- Keeps rain out of a tow tractor's cab, from the windscreen's top edge over to the rear wall.
- Distances ahead are from the cab's rear face, heights from the floor.
- Two side hoops of 50 mm steel tube, 1,010 apart inside. Their outer line rises at the rear, turns forward with radius 350, runs level at 2,100 from 350 to 957 ahead, then turns down with radius 350 until it leans 20° off plumb.
- Rear wall: top edge 1,689 high. Windscreen opening: ends 15 below the wiper's spindle, along the slope.
- Cross tubes: two under the level part, 520 apart; one behind the wiper; one behind the scanner's bracket, with M6 rivet nuts for the bracket's screws.
- Passing through: a 16 mm wiper bush, 301 right of the middle and 1,288 ahead, with an M6 bolt of the wiper's motor 48 further right; an antenna stud M16, 655 ahead; a 28 mm cable grommet, 1,035 ahead.
- Also bears a scanner's bracket on the front curve, two M6 screws 56 apart, 1,206 ahead; and a lidar's shelf, 210 wide, welded on from 1,010 to 1,165 ahead.
- Rain, sun, a fitter's hand.
- 100 a year.

A single sheet from windscreen to rear wall leaves no joint across the roof where water could stand. Seams remain only along the hoops and at the two ends. The welds are only stitched, so polyurethane closes these seams.

It is 2 mm S235, laser-cut with its holes and then rolled at both ends: 90° at the rear, 70° at the front, each to an outside radius of 347. Rolling needs no press tool, and the curves stiffen the sheet. The level part between them rests on the cross tubes.

The blank is 1,010 wide, so its edges meet the hoops' inner faces and are welded there, 3 mm below the hoops' outer line. At the rear it runs on straight for 60 mm below the curve and ends at 1,690, just above the wall.

Holes are 17 for the wiper's bush, 16.5 for the antenna's stud, 28 for the grommet and 6.6 for the screws of wiper motor and scanner bracket. Painting follows once the cab is welded.

The part in build123d (millimetres):

```python
"""Roof. x points to the tractor's left, the nose toward -y, and z is the height from the floor; the cab's rear face lies at y = 355."""

import math
from build123d import *

LEFT = (1, 0, 0)
SIDES = (1, -1)
CLEAR = {3: 3.4, 4: 4.5, 5: 5.5, 6: 6.6, 8: 9, 10: 11, 12: 13.5, 16: 17.5}  # clearance holes


def sin(angle):
    return math.sin(math.radians(angle))


def cos(angle):
    return math.cos(math.radians(angle))


def tan(angle):
    return math.tan(math.radians(angle))


TAIL = 355
HOOP = 50
HOOP_X = 530
HOOP_R = 350
PILLAR_Y, KNEE, LEAN, ROOF = -1240, 1020, 20, 2100
CAB_IN = HOOP_X - HOOP / 2
BROW_Y = PILLAR_Y + (ROOF - KNEE) * tan(LEAN)
ROOF_T, ROOF_SUNK, ROOF_END = 2, 3, 1690
ROOF_R = HOOP_R - ROOF_SUNK
GLASS_S = (127, 884)
HOOD_RAIL_ANGLE = 46
ROOF_HOLE_Y = -680
ANTENNA_Y = -300
SCREEN = Plane((0, PILLAR_Y, KNEE), x_dir=LEFT, z_dir=(0, -cos(LEAN), sin(LEAN))).location
BROW = Pos(0, BROW_Y + HOOP_R * tan((90 - LEAN) / 2), ROOF - HOOP_R)  # centre of the roof's front curve
HOOD_PLATE_T = 3
HOOD_SCREW_X = 28
WIPER_X = -301
WIPER_S = 899
WIPER_PITCH = 48
WIPER = SCREEN * Pos(WIPER_X, WIPER_S, 0)
HOOD_RAIL = BROW * Rot(HOOD_RAIL_ANGLE, 0, 0) * Pos(0, 0, ROOF_R)
ROOF_HOLE = BROW * Rot(math.degrees(math.asin((BROW.position.Y - ROOF_HOLE_Y) / ROOF_R)), 0, 0) * Pos(0, 0, ROOF_R)
ANTENNA = Pos(0, ANTENNA_Y, ROOF - ROOF_SUNK)
HOOD_SCREWS = [HOOD_RAIL * Pos(s * HOOD_SCREW_X, 0, HOOD_PLATE_T) for s in SIDES]
WIPER_BOLT = WIPER * Pos(-WIPER_PITCH, 0, -ROOF_SUNK)
ROOF_GROMMET = (28, ROOF_T, 6, -5, 5)


def at_x(x):
    return Plane.YZ.offset(x)


def outline(*corners):
    """A face through corners (u, v), or (u, v, radius) where they are round."""
    with BuildSketch() as sketch:
        Polygon(*[corner[:2] for corner in corners], align=None)
        for u, v, radius in (corner for corner in corners if len(corner) == 3):
            fillet(sketch.vertices().sort_by_distance((u, v, 0))[0], radius)
    return sketch.sketch


def shifted(line, by):
    """The corners of a line that runs so far to the left of this one."""
    ways = [(Vector(*b[:2]) - Vector(*a[:2])).normalized() for a, b in zip(line, line[1:])]
    lefts = [Vector(-way.Y, way.X) for way in ways]
    return [tuple(Vector(*p[:2]) + (a + b) * (by / (1 + a.dot(b))))[:2] for p, a, b in zip(line, lefts[:1] + lefts, lefts + lefts[-1:])]


def folded(line, t, radius):
    """Section of folded sheet: the metal lies left of the line. A corner's third number is its own inside radius."""
    near, far = [p[:2] for p in line], shifted(line, t)
    for k in range(1, len(line) - 1):
        a, b, c = (Vector(*p[:2]) for p in line[k - 1:k + 2])
        r = line[k][2] if len(line[k]) == 3 else radius
        outer = (b - a).cross(c - b).Z > 0
        near[k], far[k] = (*near[k], r + t * outer), (*far[k], r + t * (not outer))
    return outline(*near, *far[::-1])


def pad(plane, sketch, amount, mode=Mode.ADD, both=False):
    extrude(plane * sketch, amount, dir=plane.z_dir, both=both, mode=mode)


def drill(places, d, depth):
    with Locations(*places):
        Hole(d / 2, depth)


def hoop_corners(inset, foot):
    """The cab's side outline, so far inside the hoop's outer face."""
    r = HOOP_R - inset
    return [(PILLAR_Y + inset, foot), (PILLAR_Y + inset, KNEE - inset * tan(LEAN / 2), r),
            (BROW_Y + inset * tan((90 - LEAN) / 2), ROOF - inset, r), (TAIL - inset, ROOF - inset, r), (TAIL - inset, foot)]


start = (SCREEN * Pos(0, GLASS_S[1], -ROOF_SUNK)).position
corners = hoop_corners(ROOF_SUNK, ROOF_END)
with BuildPart() as roof:
    pad(at_x(0), folded([corners[4], corners[3][:2], corners[2][:2], (start.Y, start.Z)], ROOF_T, ROOF_R - ROOF_T), CAB_IN, both=True)
    drill([WIPER], 17, 10)
    drill([*HOOD_SCREWS, WIPER_BOLT], CLEAR[6], 10)
    drill([ROOF_HOLE * Pos(0, 0, 1)], ROOF_GROMMET[0], 6)
    drill([ANTENNA], 16.5, 6)

result = roof.part
```
